Operators slide glass sheets over this side panel onto a loading table. x runs from the table's end, depth from the skin's face, heights from the floor.

- x 0: the end skin's corner piece has the same profile, to a depth of 105.
- x 780: the next panel follows after a gap of 3. A rib behind the seam takes M6 screws with 20 mm heads at 320, 610 and 900, each for both panels.
- A sill's face lies at depth 92, with an M6 thread at x 760, height 105.
- A beam (depth 30 to 90) and a roller rail (209 to 245) end at 1,018. Cover the rail.
- A side-roller bracket, 44 x 50, is screwed down through the panel with M8 at x 140, depth 60. It presses with 2,110 N; its roller begins at 1,022.
- Glass passes from depth 330 inward.
- Toe room: 80 deep, 150 high.
- 20 a year.

At 20 a year no press tool pays, so this is 2 mm DC01, cut by laser, folded, and rolled at the wide bend.

From the floor up, the sheet starts as a plinth 90 in, flat against the sill, which gives the toe room. It curves out to the skin with an inside radius of 118 and rises to 968. A chamfer 25 deep leads to the top at 1,020 and ends 10 outside the roller bracket, which so stands on a flat.

The top lies on beam and rail, and clears the side roller by 2. The bracket's load goes straight through the sheet into the beam. Inward it runs to a depth of 258: 13 past the rail, and 72 short of the glass.

At the corner the edge is mitred to a depth of 105, then runs straight. At the seam, ears at 320 and 900 carry screw holes, and a notch at 610 makes way for the neighbour's ear. One wide head thus holds both panels. Powder coating follows welding to the corner piece.

The part in FreeCAD (millimetres):

```python
"""First table panel."""

import math
import FreeCAD as App
import Part
from FreeCAD import Vector

HALF_WIDTH = 1080
CLEAR = {6: 6.6, 8: 9}  # clearance holes by thread
SHEET = 2
SEAM = 3  # gap between two panels
PLINTH = 90
SKIRT = [(PLINTH, 78), (PLINTH, 154, 2), (0, 187, 118)]
TABLE_TOP = 1020
CHAMFERED = SKIRT + [(0, 968, 2), (25, TABLE_TOP, 2)]
END_SEAMS_Y = (-822, 848)
NEAR_CORNER_WIDTH = HALF_WIDTH + END_SEAMS_Y[0]
NEAR_CORNER_REACH = 105
TABLE_SECTION = CHAMFERED + [(NEAR_CORNER_WIDTH, TABLE_TOP)]
LOADING_SEAMS_X = (780, 1630)
BASE_SCREWS_Z = (320, 610, 900)  # one wide head on the seam holds both panels
EAR_D = 13
PLINTH_SCREW_Z = 105
PLINTH_SCREWS_X = [x - 20 for x in LOADING_SEAMS_X]
SIDE_ROLLER_AT = (-1020, 1048)
SIDE_LONG = 828
SIDE_SHORT = 640
LOADING_BRACKETS_X = [140 + x for x in (0, SIDE_LONG, SIDE_LONG + SIDE_SHORT, 2 * SIDE_LONG + SIDE_SHORT)]
X, Y, Z = Vector(1, 0, 0), Vector(0, 1, 0), Vector(0, 0, 1)


def corner_arc(before, corner, after):
    """Start, middle and end of the arc at a corner (u, v, radius); a sharp corner gives its point three times."""
    point, radius = Vector(*corner[:2]), corner[2] if len(corner) > 2 else 0
    if not radius:
        return point, point, point
    back, on = (Vector(*before[:2]) - point).normalize(), (Vector(*after[:2]) - point).normalize()
    half = math.acos(back.dot(on)) / 2
    reach = radius / math.tan(half)
    return point + back * reach, point + (back + on).normalize() * (radius / math.sin(half) - radius), point + on * reach


def outline(corners, x):
    """A closed face across X through corners (y, z) or (y, z, radius)."""
    arcs = []
    for k, corner in enumerate(corners):
        arc = corner_arc(corners[k - 1], corner, corners[(k + 1) % len(corners)])
        arcs.append([Vector(x, p.x, p.y) for p in arc])
    edges = []
    for arc, following in zip(arcs, arcs[1:] + arcs[:1]):
        if arc[0] != arc[2]:
            edges.append(Part.Arc(*arc).toShape())
        edges.append(Part.LineSegment(arc[2], following[0]).toShape())
    return Part.Face(Part.Wire(edges))


def sheet_faces(path, thickness):
    """Both faces of a folded sheet. The metal lies to the right of the path, whose radii are inside radii."""
    ways = [(Vector(*b[:2]) - Vector(*a[:2])).normalize() for a, b in zip(path, path[1:])]
    face, back = [], []
    for corner, come, go in zip(path, ways[:1] + ways, ways + ways[-1:]):
        inner = Vector(*corner[:2]) + (come + go).cross(Z) * (thickness / (1 + come.dot(go)))
        radii = (corner[2], corner[2] + thickness) if len(corner) > 2 else (0, 0)
        turns_right = come.cross(go).z < 0
        face.append((*corner[:2], radii[turns_right]))
        back.append((inner.x, inner.y, radii[not turns_right]))
    return face, back


def fold_along_x(path, thickness, x):
    face, back = sheet_faces(path, thickness)
    return outline(face + back[::-1], x[0]).extrude(X * (x[1] - x[0]))


def boss(d, points, way, length):
    return [Part.makeCylinder(d / 2, length, Vector(*point), way) for point in points]


def seam_edge(panel, x, heights):
    """Under each screw head one panel has an ear with the hole and its neighbour a notch, in turn."""
    ears, notches = heights[::2], heights[1::2]
    panel = panel.fuse(boss(EAR_D, [(x, SHEET, z) for z in ears], -Y, SHEET)).removeSplitter()
    holes = boss(CLEAR[6], [(x, 0, z) for z in ears], Y, SHEET)
    holes += boss(EAR_D + 1, [(x, 0, z) for z in notches], Y, SHEET)
    return panel.cut(holes)


def section_stations(section):
    """Points along a section's outer face, each with the way into the metal: the ends of the flats, and at most every 10 degrees of a wide bend or 45 of a tight one."""
    face = sheet_faces(section, SHEET)[0]
    ways = [(Vector(*b[:2]) - Vector(*a[:2])).normalize() for a, b in zip(face, face[1:])]
    stations = [(Vector(*face[0][:2]) - ways[0], ways[0].cross(Z))]
    for k, (come, go) in enumerate(zip(ways, ways[1:]), 1):
        angle = math.degrees(math.atan2(come.cross(go).z, come.dot(go)))
        radius = math.copysign(face[k][2], -angle)
        centre = corner_arc(*face[k - 1:k + 2])[0] + come.cross(Z) * radius
        steps = math.ceil(abs(angle) / (10 if abs(radius) > 10 else 45))
        for step in range(steps + 1):
            inward = App.Rotation(Z, angle * step / steps).multVec(come.cross(Z))
            stations.append((centre - inward * radius, inward))
    return stations + [(Vector(*face[-1][:2]) + ways[-1], ways[-1].cross(Z))]


def mitre_edge(panel, section, reach):
    """A corner, cut square to the sheet so that the inner faces meet; it runs straight across beyond reach."""
    frames, stations = [], section_stations(section)
    beyond = next(k for k, (point, _) in enumerate(stations) if point.x > reach)
    stations = stations[:beyond] + [(Vector(reach, TABLE_TOP), -Y)] + stations[beyond:]
    for point, inward in stations:
        cut = min((point + inward * SHEET).x, reach) + 0.05
        outer, inner = point - inward * 1.2, point + inward * (SHEET + 1.2)
        corners = [Vector(-5, outer.x, outer.y), Vector(cut, outer.x, outer.y), Vector(cut, inner.x, inner.y), Vector(-5, inner.x, inner.y)]
        frames.append(Part.makePolygon(corners + corners[:1]))
    return panel.cut(Part.makeLoft(frames, True, True))


section = TABLE_SECTION
start = 0
end = LOADING_SEAMS_X[0]
length = end - start

piece = fold_along_x(section, SHEET, (SEAM / 2, length - SEAM / 2))
piece = seam_edge(piece, length, BASE_SCREWS_Z)
piece = mitre_edge(piece, section, NEAR_CORNER_REACH)

holes = boss(CLEAR[6], [(x - start, PLINTH, PLINTH_SCREW_Z) for x in PLINTH_SCREWS_X if start < x < end], Y, SHEET)
brackets = [x - start for x in LOADING_BRACKETS_X if start < x < end]
holes += boss(CLEAR[8], [(x, HALF_WIDTH + SIDE_ROLLER_AT[0], TABLE_TOP) for x in brackets], -Z, SHEET)

result = piece.cut(holes)
Part.show(result)
```
